- Springy mount that carries a feather lure above a cat toy car. The owner fits it by hand.
- Datum: the point on the rear roof where it stands; x rearward, z up; mm. The roof falls rearward at 45° here.
- Roof: oval recess 8.2 long x 9.8 wide, 1.5 deep, centred at x -0.3. Below it is a vertical slot, 4.6 square at its open lower rim, z -9.3.
- Lure: 4 g, hung from a loop 6.2 wide inside, which springs over a bar of up to 3 mm. Hang it 45 to 50 up and 15 to 20 back, free to swing.
- Motion: pushed aside 40° any way, it springs back.
- If the car is overturned, it props it with about 0.16 N.
- A hard tug, 20 to 70 N, should pull it out unharmed.
- Claws, teeth, indoor air. Yearly need: 200,000.

One elastomer piece can be spring, hook and plug at once. TPU of Shore 55 D, modulus 180 MPa, is soft enough to bend by 40° and stiff enough to stand.

The stem tapers from 3.8 to 3.1 mm. Over the 50 mm to the lure's bar that gives about 0.04 N/mm, so the 0.16 N of an overturned car bends it some 4 mm. A flared root spreads the bending into an oval foot that fills the roof's recess. A 70 N tug puts 70/7.5 = 9 MPa in the thinnest part.

The lure hangs on a ring, 20.5 mm across with a 3 mm bar, that stands across the car.

Two prongs with 0.6 mm barbs catch under the slot's rim, which they pass by 0.15 mm. The 1.8 mm gap between them lets both bend in by 0.6 mm. The release force is still to be tested.

It is injection moulded and drawn along x. Behind each prong the foot's sloping underside hangs up to 1.3 mm below its joint with the plug, which is an undercut in that draw. The mould needs a small slide from below to form these two pockets.

The model, in CadQuery:

```python
"""Tail, placed as on the car: x rearward from the middle of the car's body, z up from the floor. The brief's datum is ROOT, at (30.56, 0, 39.26)."""

import math
import cadquery as cq

BODY_R, BODY_END, BODY_SIDE = 22, 15, 20  # end radius, x of the end centres, half width
SEAM = 23.7
CROWN_R, SHOULDER_R = 43, 20
PANEL_R = 13.3
ROOT_ANGLE, TAIL_LEAN, TAIL_LONG = 45, 20, 41.5  # root on the rear dome and lean, both from upright; root to ring centre
RING_R, RING_BAR, STEM_D, NECK_D = 8.75, 3, 3.8, 3.1
FOOT_LONG, FOOT_WIDE = 8, 9.6  # seen from above
FOOT_DEEP, PLUG_LONG, PLUG_WIDE, SOCKET_LOW = 1.5, 4.6, 4.6, 30
PRONG_GAP, PRONG_ROOT, PRONG_BARB = 1.8, 34.7, 0.6
PRONG_ROOM = 0.15  # the barbs pass the socket's rim by this much before the foot seats
PRONG_CATCH = SOCKET_LOW - PRONG_ROOM
ROOT = cq.Vector(BODY_END + BODY_R * math.sin(math.radians(ROOT_ANGLE)), 0, SEAM + BODY_R * math.cos(math.radians(ROOT_ANGLE)))
STEM = cq.Vector(math.sin(math.radians(TAIL_LEAN)), 0, math.cos(math.radians(TAIL_LEAN)))


def polar(radius, degrees):
    return radius * math.cos(math.radians(degrees)), radius * math.sin(math.radians(degrees))


def crown(depth, side):
    """Five points (radius, y) on half of the body's section, at a depth under the skin and out to y = side: apex, crown, tangent point, shoulder, end."""
    low, arm = BODY_R - CROWN_R, CROWN_R - SHOULDER_R
    reach = math.hypot(BODY_SIDE, PANEL_R - low)
    meet = math.atan2(BODY_SIDE, PANEL_R - low) - math.acos((arm**2 + reach**2 - SHOULDER_R**2) / (2 * arm * reach))
    r, y = low + arm * math.cos(meet), arm * math.sin(meet)
    end = math.asin((side - y) / (SHOULDER_R - depth))
    top = [(low + (CROWN_R - depth) * math.cos(a), (CROWN_R - depth) * math.sin(a)) for a in (0, meet / 2, meet)]
    return top + [(r + (SHOULDER_R - depth) * math.cos(a), y + (SHOULDER_R - depth) * math.sin(a)) for a in ((meet + end) / 2, end)]


def skin(depth=0.0):
    """The body's rear dome as a solid, or what lies deeper than depth in it."""
    side = BODY_SIDE - 1.3 * depth
    apex, _, meet, shoulder, end = crown(depth, side)
    flip = lambda p: (p[0], -p[1])
    return (
        cq.Workplane(cq.Plane((BODY_END, 0, SEAM), (0, 0, 1), (-1, 0, 0)))
        .moveTo(*flip(meet))
        .threePointArc(apex, meet)
        .threePointArc(shoulder, end)
        .lineTo(0, side)
        .lineTo(0, -side)
        .lineTo(*flip(end))
        .threePointArc(flip(shoulder), flip(meet))
        .close()
        .revolve(180, (0, 0, 0), (0, 1, 0))
    )


def foot_outline(low=25):
    """The tail's foot seen from above, as a prism."""
    return cq.Workplane("XY", origin=(ROOT.x - 0.3, 0, low)).ellipse(FOOT_LONG / 2, FOOT_WIDE / 2).extrude(50 - low)


def root_plane(lift, angle=ROOT_ANGLE):
    normal = cq.Vector(math.sin(math.radians(angle)), 0, math.cos(math.radians(angle)))
    return cq.Plane(ROOT + normal * lift, (0, 1, 0), normal)


def stem_section(lift, wide, thick, angle=TAIL_LEAN):
    """An oval across the tail, this far up from its root."""
    place = cq.Plane(ROOT + STEM * lift, (0, 1, 0), root_plane(0, angle).zDir)
    points = [(wide / 2 * c, thick / 2 * s) for c, s in (polar(1, 22.5 * k + 10) for k in range(16))]
    return cq.Workplane(place).spline(points, periodic=True, parameters=list(range(17)), makeWire=True).val()


def loft(sections):
    return cq.Workplane(obj=cq.Solid.makeLoft(sections))


neck = TAIL_LONG - RING_R
flare = [stem_section(*row) for row in ((-0.8, 10, 11.2, ROOT_ANGLE), (0.4, 7.8, 8.6, 43), (1.7, 6, 6.4, 39), (3.1, 4.7, 4.9, 32), (4.8, 4, 4, 24), (6.6, STEM_D, STEM_D))]
fork = [stem_section(*row) for row in ((neck - 4.4, NECK_D, NECK_D), (neck - 3, 3.4, NECK_D), (neck - 1.6, 5, 2.9), (neck - 0.2, 8.4, 2.3))]
stem = loft(flare).cut(skin(0.2)).union(loft([flare[-1], fork[0]])).union(loft(fork))

foot = (
    foot_outline()
    .intersect(skin())
    .intersect(cq.Workplane(root_plane(-FOOT_DEEP)).rect(40, 40).extrude(20))
)

side = [
    (PLUG_WIDE / 2 + 0.1, ROOT.z + 3),
    (PLUG_WIDE / 2, PRONG_CATCH),
    (PLUG_WIDE / 2 + PRONG_BARB, PRONG_CATCH),
    (PLUG_WIDE / 2 + PRONG_BARB, PRONG_CATCH - 0.6),
    (PLUG_WIDE / 2 - 0.4, PRONG_CATCH - 2.6),
    (PRONG_GAP / 2, PRONG_CATCH - 2.6),
    (PRONG_GAP / 2, PRONG_ROOT),
]
plug = (
    cq.Workplane("YZ", origin=(ROOT.x, 0, 0))
    .polyline(side + [(-y, z) for y, z in reversed(side)])
    .close()
    .extrude(PLUG_LONG / 2, both=True)
    .intersect(cq.Workplane(root_plane(0.3 - FOOT_DEEP)).rect(40, 40).extrude(-20))
)

ring_plane = cq.Plane(ROOT + STEM * TAIL_LONG, STEM, STEM.cross(cq.Vector(0, 1, 0)))
ring = cq.Workplane(obj=cq.Solid.makeTorus(RING_R, RING_BAR / 2).moved(ring_plane.location))

result = foot.union(stem).union(plug).union(ring)
```
